A fitter who opens the cable door of a 400 V switchboard faces the live terminals of an incoming supply. We need a screen in front of the lower set, through which the joints can still be inspected. One per board, 200 boards a year.

- It goes on the front faces of two steel uprights. These have 5 mm holes for 6.3 mm tapping screws, in two columns 387 mm apart, 240 and 740 mm above the floor.
- A partition stands 13 mm left of the left column, and the side sheet 12 mm right of the right one.
- The terminals lie 410 to 470 mm above the floor. The nearest bar is 145 mm behind the uprights' front faces.
- Neutral and earth cores cross to the front below 145 mm.
- Another screen starts at 862 mm.
- The way in is a door frame 362 mm wide.
- The air inside varies between 10 and 50 °C. The material must not feed a fire.

The screen must insulate, be seen through and not feed a fire, so I rout it from 6 mm clear polycarbonate of grade V0. At 200 a year a flat sheet needs no mould.

It runs from 150 to 860 mm above the floor. That covers the terminals, leaves the neutral and earth cores their way underneath, and ends 2 mm short of the next screen.

The main panel is 390 mm wide and laps 5 mm over the right upright. Two ears, 60 mm high, reach 19 mm further to the screw holes. Over the ears it measures 409 mm, more than the door frame, so it goes in turned and is swung back onto the uprights.

Polycarbonate grows more than steel. Over the 500 mm between screws, 40 K makes 500 × 0.000065 × 40 = 1.3 mm. The holes are therefore 8.5 mm for 6.3 mm screws, which leaves 2.2 mm of play. All corners are rounded to 5 mm.

CAD program (CadQuery, mm):

```python
"""Lower guard."""

import cadquery as cq

WIDTH = 1000
SHEET = 2
POST_LEG = 25
LEFT_WEB, MID_WEB = SHEET + POST_LEG, 586
RIGHT_WEB = WIDTH - LEFT_WEB
LEG_HOLE = 13
LEG_XS = (MID_WEB + LEG_HOLE, RIGHT_WEB + LEG_HOLE)
GUARD_T, GUARD_LAP, GUARD_EAR = 6, 5, 60
GUARDS = {"Lower guard": ((150, 860), (240, 740))}  # the heights of its edges and of its screws
GUARD_HOLE = 8.5  # leaves the guard room to grow when warm


def make_terminal_guard(edges, screws):
    """A clear screen from upright to upright before one incomer's terminals.

    Seen from the front: x runs from the left side of the 1000 mm wide section that it stands in, y up from the floor.
    """
    left, right = MID_WEB + SHEET, RIGHT_WEB + GUARD_LAP
    return (
        cq.Workplane("XY")
        .moveTo(left, edges[0])
        .rect(right - left, edges[1] - edges[0], centered=False)
        .extrude(GUARD_T)
        .pushPoints([(left, z - GUARD_EAR / 2) for z in screws])
        .rect(WIDTH - SHEET - 1 - left, GUARD_EAR, centered=False)
        .extrude(GUARD_T)
        .edges("|Z")
        .fillet(5)
        .pushPoints([(x, z) for x in LEG_XS for z in screws])
        .circle(GUARD_HOLE / 2)
        .cutBlind(GUARD_T)
    )


result = make_terminal_guard(*GUARDS["Lower guard"])
```
